Design the small gear of a spur pair that turns an air capacitor's rotor. The large one is an acetal wheel, module 1, 20 degrees, 52 teeth, with a 5 mm face. It has to turn 180 degrees for 334 degrees of the pinion's shaft. Centres are 40.2 mm apart.

Measure from the rear end of the shaft's bush. The wheel's teeth lie from 2 to 7 mm behind it. The shaft, stainless steel, 5.96 mm in diameter, ends at 15.1 mm and has a flat, 2.5 mm from its axis, from 8.1 mm on. The pinion's front face also limits the shaft's end play, to 0.1 mm against the bush.

Torque is at most 0.30 N m, set by a slipping clutch, and it reverses constantly. The rotor is live at RF, but the acetal wheel insulates it, so the pinion may be earthed. Room air, 15 to 40 C, no lubrication planned. One per box, 300 boxes a year.

The travel fixes the tooth count: 52 x 180 / 334 = 28. At module 1 the pitch diameter is 28 mm, and 0.30 N m puts 21 N on the teeth.

As the wheel already insulates, the pinion can be metal. Brass is quick to turn and hob, and it runs dry against acetal.

The teeth are 8 mm wide for a 5 mm wheel. They stand 1.9 mm past it in front and 1.1 mm behind, so the full face stays in mesh if the parts sit slightly off along their shafts.

Centres are 0.2 mm over the nominal 40 mm, and the tooth gaps are cut 0.1 mm wider as well. A warm, slightly grown plastic wheel then does not bind.

The 16 mm hub, 6 mm long, carries an M3 set screw that bears on the shaft's flat. It lies on the side away from the bush. That keeps the middle of the teeth 4 mm from the bush; with the hub first it would be 10 mm.

The part in build123d (millimetres):

```python
"""Spur pinion. z = 0 is the hub's rear end, 14.1 mm behind the bush; z runs forward, toward the bush."""

import math
from build123d import *

SHAFT = 6
SPUR_M = 1
SPUR_TEETH = 28
BACKLASH = 0.1
SPUR_HUB = 16
SPUR_HUB_L = 6
SPUR_L = 14
X = Vector(1, 0, 0)
DOWN = (Align.CENTER, Align.CENTER, Align.MAX)


def at(point, axis, x_dir=None):
    return Plane(origin=point, x_dir=x_dir, z_dir=axis).location


def polar(radius, angle, centre=(0, 0)):
    return centre[0] + radius * math.cos(math.radians(angle)), centre[1] + radius * math.sin(math.radians(angle))


def drilled(places, d, depth):
    with Locations(*places):
        Cylinder(d / 2, depth, align=DOWN, mode=Mode.SUBTRACT)


def steps(start, *runs, mode=Mode.ADD):
    """Round steps along z, each as (diameter, where it ends)."""
    for d, end in runs:
        with Locations((0, 0, (start + end) / 2)):
            Cylinder(d / 2, abs(end - start), mode=mode)
        start = end


def tooth_gap(module, teeth, backlash):
    """One 20 degree involute gap, its pitch point at the origin, open toward +x."""
    radius, pressure = module * teeth / 2, math.radians(20)
    flank = []
    for r in (radius - 1.25 * module, radius, radius + 1.1 * module):
        roll = math.acos(min(1, radius * math.cos(pressure) / r))
        half = (math.pi * module / 2 + backlash) / 2 / radius + math.tan(roll) - roll - math.tan(pressure) + pressure
        flank.append(polar(r, math.degrees(half), (-radius, 0)))
    other = [(x, -y) for x, y in flank]
    with BuildSketch(mode=Mode.PRIVATE) as gap:
        with BuildLine():
            ThreePointArc(*flank)
            ThreePointArc(*other)
            Line(flank[0], other[0])
            Line(flank[2], other[2])
        make_face()
    return gap.face()


HUB_HOLE = at((SPUR_HUB / 2, 0, SPUR_HUB_L / 2), X)
teeth = SPUR_TEETH
length = SPUR_L
hole = 3
depth = SPUR_HUB / 2

with BuildPart() as gear:
    with BuildSketch(Plane.XY.offset(SPUR_HUB_L)):
        Circle(SPUR_M * (teeth / 2 + 1))
        with PolarLocations(SPUR_M * teeth / 2, teeth, 180 / teeth):
            add(tooth_gap(SPUR_M, teeth, BACKLASH), mode=Mode.SUBTRACT)
    extrude(amount=length - SPUR_HUB_L)
    steps(0, (SPUR_HUB, SPUR_HUB_L))
    Hole(SHAFT / 2)
    drilled([HUB_HOLE], hole, depth)

result = gear.part
```
